Behind the skirt of a robot's rotating base stands a stop pin that is inspected, and sometimes renewed, after an overrun. A notch in the skirt gives access to it. We need what closes that notch.

1. The notch is 72 mm wide and 106 mm high, and open at the skirt's lower edge. Datum: the middle of that lower edge.
2. Round the notch is a flat, machined iron pad, at least 14 mm wide at each side and 12 mm above.
3. The pad has M4 threads 43 mm to each side of the middle, at heights of 12 and 106 mm.
4. Nothing may hang below the skirt: the fixed base passes 3 mm under it.
5. It keeps out fingers and chips. The space behind is open below, so it needn't seal.
6. It carries no load, comes off with one hand tool, and sees coolant splash.
7. Yearly need: 300.

A flat cover is enough, because the pad is flat and nothing has to be sealed. It is laser cut from 2 mm aluminium 5052, which needs no tooling and resists coolant, and is then tumbled and painted.

The plate is 100 × 118 mm. That laps the pad by 14 mm at each side and 12 mm at the top. The bottom edge ends flush with the skirt, so the 3 mm gap over the fixed base stays free.

Four 4.5 mm holes match the threads. Their edges are still 4.7 mm clear of the notch's sides, so each screw clamps on solid iron. Corners are rounded to 4 mm, since the plate is handled at every inspection. There is no bend, rib or gasket: the cover only has to stay flat between its screws.

The part in build123d (millimetres):

```python
"""Stop hatch, drawn flat: the face that lies on the pad is at z = 0, and y points down when it is fitted.
The origin is the plate's middle, 59 mm above the middle of the notch's lower edge.
HATCH_ON is its place on the robot, where the skirt's lower edge is at z = 152."""

import math
from typing import NamedTuple
from build123d import *

STOCK = 3  # on cast faces that are machined
PITCH = {3: 0.5, 4: 0.7, 5: 0.8, 6: 1, 8: 1.25, 10: 1.5, 12: 1.75}
CLEARANCE = {3: 3.4, 4: 4.5, 5: 5.5, 6: 6.6, 8: 9, 10: 11}
TAP_DRILL = {3: 2.5, 4: 3.3, 5: 4.2, 6: 5, 8: 6.8, 10: 8.5, 12: 10.2}
COUNTERBORE = {3: 6.5, 4: 8, 5: 9.5, 6: 11, 8: 15, 10: 18}
WASHER = {4: (4.3, 12, 1), 5: (5.3, 10, 1), 6: (6.4, 18, 1.6), 8: (8.4, 16, 1.6), 10: (10.5, 20, 2)}  # ISO 7089, and ISO 7093 for M4 and M6: bore, outside, thickness
WAYS = {"+X": ((1, 0, 0), (0, 1, 0)), "-X": ((-1, 0, 0), (0, 1, 0)), "+Y": ((0, 1, 0), (1, 0, 0)),
        "-Y": ((0, -1, 0), (1, 0, 0)), "+Z": ((0, 0, 1), (1, 0, 0)), "-Z": ((0, 0, -1), (1, 0, 0))}


def facing(way, x=0, y=0, z=0):
    """The plane through a point that looks one way."""
    return Plane((x, y, z), x_dir=WAYS[way][1], z_dir=WAYS[way][0])


def corners(width, height):
    return tuple((a * width / 2, b * height / 2) for a, b in ((1, 1), (-1, 1), (-1, -1), (1, -1)))


def turned(profile, on=Plane.XY):
    """A solid of revolution about the plane's normal, from (diameter, height) or (diameter, height, corner radius)."""
    with BuildPart() as solid:
        with BuildSketch(Plane(on.origin, x_dir=on.x_dir, z_dir=-on.y_dir)) as outline:
            Polygon(*[(p[0] / 2, p[1]) for p in profile], align=None)
            for d, z, radius in (p for p in profile if len(p) > 2):
                fillet(outline.vertices().sort_by_distance((d / 2, z, 0))[0], radius)
        revolve(axis=Axis(on.origin, on.z_dir))
    return solid.part


class Holes(NamedTuple):
    """Plain holes down from a plane; flat at the bottom where they are counterbores or spot faces."""
    on: Plane
    spots: tuple
    d: float
    depth: float

    def cutters(self):
        hole = turned([(0, 0), (self.d, 0), (self.d, -self.depth), (0, -self.depth)])
        return [self.on.location * Pos(*spot) * hole for spot in self.spots]


class Taps(NamedTuple):
    """Tapped holes down from a plane, drilled deeper than the thread and ending in the drill's point."""
    on: Plane
    spots: tuple
    m: float
    depth: float
    drilled: float
    fine: float = 0

    @property
    def pitch(self):
        return self.fine or PITCH[self.m]

    @property
    def drill(self):
        return self.m - self.fine if self.fine else TAP_DRILL[self.m]

    def cutters(self):
        point = self.drill / 2 / math.tan(math.radians(70))
        hole = turned([(0, 0), (self.m, 0), (self.m, -self.depth), (self.drill, -self.depth), (self.drill, -self.drilled), (0, -self.drilled - point)])
        return [self.on.location * Pos(*spot) * hole for spot in self.spots]

    def threads(self, wall=math.inf):
        at = lambda spot, z: [round(v, 3) for v in self.on.from_local_coords((*spot, z))]
        return [{"male": False, "d": self.m, "pitch": self.pitch, "from": at(spot, 0), "to": at(spot, -min(self.depth, wall))} for spot in self.spots]


class Screws(NamedTuple):
    """A set of cap screws whose heads bear on a plane and that clamp a grip."""
    on: Plane
    spots: tuple
    m: int
    length: int
    grip: float

    def holes(self, over=0):
        return Holes(self.on.offset(over), self.spots, CLEARANCE[self.m], self.grip + over)

    def sunk(self, depth):
        return Holes(self.on.offset(depth), self.spots, COUNTERBORE[self.m], depth)

    def taps(self, through=0):
        depth = through + 2 * PITCH[self.m] if through else self.length - self.grip + 2 * PITCH[self.m]
        return Taps(self.on.offset(-self.grip), self.spots, self.m, depth, depth + 2 * PITCH[self.m])

    def on_washers(self):
        thick = WASHER[self.m][2]
        return self._replace(on=self.on.offset(thick), grip=self.grip + thick)

    def spot_faces(self):
        return Holes(self.on.offset(STOCK), self.spots, WASHER[self.m][1] + 1, STOCK)


DRUM_D = 330
DRUM_Z = 152
HATCH = (100, 118)
HATCH_T = 2
HATCH_ON = facing("+Y", 0, DRUM_D / 2 + 1, DRUM_Z + HATCH[1] / 2)
HATCH_SCREWS = Screws(HATCH_ON.offset(HATCH_T), corners(HATCH[0] - 14, HATCH[1] - 24), 4, 10, HATCH_T)

with BuildPart() as hatch:
    with BuildSketch():
        RectangleRounded(*HATCH, 4)
        with Locations(*HATCH_SCREWS.spots):
            Circle(CLEARANCE[HATCH_SCREWS.m] / 2, mode=Mode.SUBTRACT)
    extrude(amount=HATCH_T)

result = hatch.part
```
